The exchangeable working end of an air gripper, which carries two swinging jaws. Datum: middle of the cylinder's front face, x forward, z across the width.
- Fits on a spigot 13.98 mm across and 9.5 mm long. It must come off with one hex key.
- Jaws: 12.9 mm wide, on 4 mm pins 23.8 mm long along y, at x = 18, z = ±15. They must stay free after fitting.
- Pin bushes: 5.53 mm outside, 5.4 mm long, with a collar 6.3 × 1 mm at the outer end.
- In the grip each pin is pushed outward in z with up to 2,230 N.
- Crosshead: slides along x from 9.5-20 to 15.5-26. Its two hardened wings, 3.48 mm high and 15.1 mm across, need guiding in z within 0.02 mm, and carry 450 N.
- Room 60 mm wide, 30 mm thick. Dust and oil. 1,000 a year.

Hardened wings slide in this part, so it is steel, 42CrMo4, milled from flat bar and blackened. An 8 mm plate carries a fork 13 mm wide, whose cheeks are 5.5 mm thick. The bush seats are reamed through the solid block before the fork is cut, which keeps each pair in line.

The 14 mm bore runs right through. Guideways 3.5 mm wide are cut into the cheeks, 7.7 mm from the axis, and leave 4.3 mm of cheek. The jaws stretch each cheek with 1,115 N there: 1,115 / (14.5 × 4.3) = 18 MPa, plus some bending.

A slit from below into the bore and one M4 screw make the clamp. Closing it would also draw in the cheeks and pinch the lower jaw, which has 0.1 mm of play. So a slit across each cheek's root frees the clamp's two lugs. The screw's counterbore leaves only 0.35 mm to that slit.

The model, in CadQuery:

```python
"""Head. A fork with a split clamp and the crosshead's guideways. Origin: the middle of the rear face."""

import math
import cadquery as cq

WIDTH, THICK = 40, 24
MOUTH = 0.5  # the bore's countersink is so much wider on each side
SPIGOT_D = 14
HEAD_L, HEAD_PLATE, FORK_W = 24, 8, 13
HEAD_EDGE, HEAD_BREAK = 0.8, 0.4
PIVOT_X, PIVOT_Z = 18, 15
COLLAR_SEAT_D = 6.6
BUSH_D = 5.5
COLLAR_L = 1
BUSH_MOUTH = 5.8
WAY_W, WAY_Y = 3.5, 7.7  # the crosshead's guideway in the flute of each cheek
WAY_X, WAY_R = 11.7, 7  # it runs out on its cutter's radius
SLIT_W, SLIT_END = 1.5, 3
SAW_D, SAW_OFF = 25, 4  # the slit runs out on the saw's radius
CLAMP_M, CLAMP_X, CLAMP_Z = 4, 4, -15.7
CLAMP_SEAT_D, CLAMP_SEAT, CLAMP_CLEAR = 7.3, 4, 4.5


def facing(way, origin):
    """A workplane on a face that looks along way, with its x along Z."""
    return cq.Workplane(cq.Plane(origin=origin, xDir=(0, 0, 1), normal=way))


SAW_Y = -THICK / 2 - SAW_OFF
SAW_Z = SLIT_END - math.sqrt((SAW_D / 2) ** 2 - SAW_OFF**2)

head = (
    cq.Workplane()
    .box(HEAD_L, THICK, WIDTH, centered=(False, True, True))
    .edges("|X")
    .chamfer(HEAD_EDGE)
    .cut(cq.Workplane(origin=(HEAD_L, 0, 0)).box(2 * (HEAD_L - HEAD_PLATE), FORK_W, WIDTH))
    .edges(">X")
    .chamfer(HEAD_BREAK)
    .copyWorkplane(facing((-1, 0, 0), (0, 0, 0)))
    .pushPoints([(0, 0)])
    .cskHole(SPIGOT_D, SPIGOT_D + 2 * MOUTH, 90)
)

pivots = [(-PIVOT_Z, 0), (PIVOT_Z, 0)]
for side in (-1, 1):
    head = (
        head.copyWorkplane(facing((0, side, 0), (PIVOT_X, side * THICK / 2, 0)))
        .pushPoints(pivots)
        .hole(COLLAR_SEAT_D, COLLAR_L)
        .copyWorkplane(facing((0, side, 0), (PIVOT_X, side * (THICK / 2 - COLLAR_L), 0)))
        .pushPoints(pivots)
        .cskHole(BUSH_D, BUSH_MOUTH, 90, THICK / 2)
    )

guideway = (
    cq.Workplane(origin=(HEAD_L + WAY_X - WAY_R, 0, 0))
    .box(2 * HEAD_L, 2 * WAY_Y, WAY_W)
    .edges("|Z")
    .fillet(WAY_R)
)
head = head.cut(guideway)

# A slit across each cheek and the slit into the bore free the clamp's two lugs, which close without drawing the fork in
cheek_slits = (
    cq.Workplane("YZ", origin=(HEAD_PLATE, 0, 0))
    .pushPoints([(y, (SAW_Z - WIDTH) / 2) for y in (SAW_Y, -SAW_Y)])
    .slot2D(SAW_Z + WIDTH + SAW_D, SAW_D, 90)
    .extrude(SLIT_W)
)
bore_slit = cq.Workplane(origin=(0, 0, -WIDTH / 2)).box(HEAD_PLATE, SLIT_W, WIDTH / 2, centered=(False, True, False))
head = head.cut(cheek_slits).cut(bore_slit)

clamp = facing((0, -1, 0), (CLAMP_X, -THICK / 2, CLAMP_Z))
head = (
    head.copyWorkplane(clamp)
    .pushPoints([(0, 0)])
    .cboreHole(CLAMP_CLEAR, CLAMP_SEAT_D, CLAMP_SEAT, THICK / 2)
    .copyWorkplane(clamp)
    .pushPoints([(0, 0)])
    .hole(CLAMP_M, THICK)
)

result = head
```
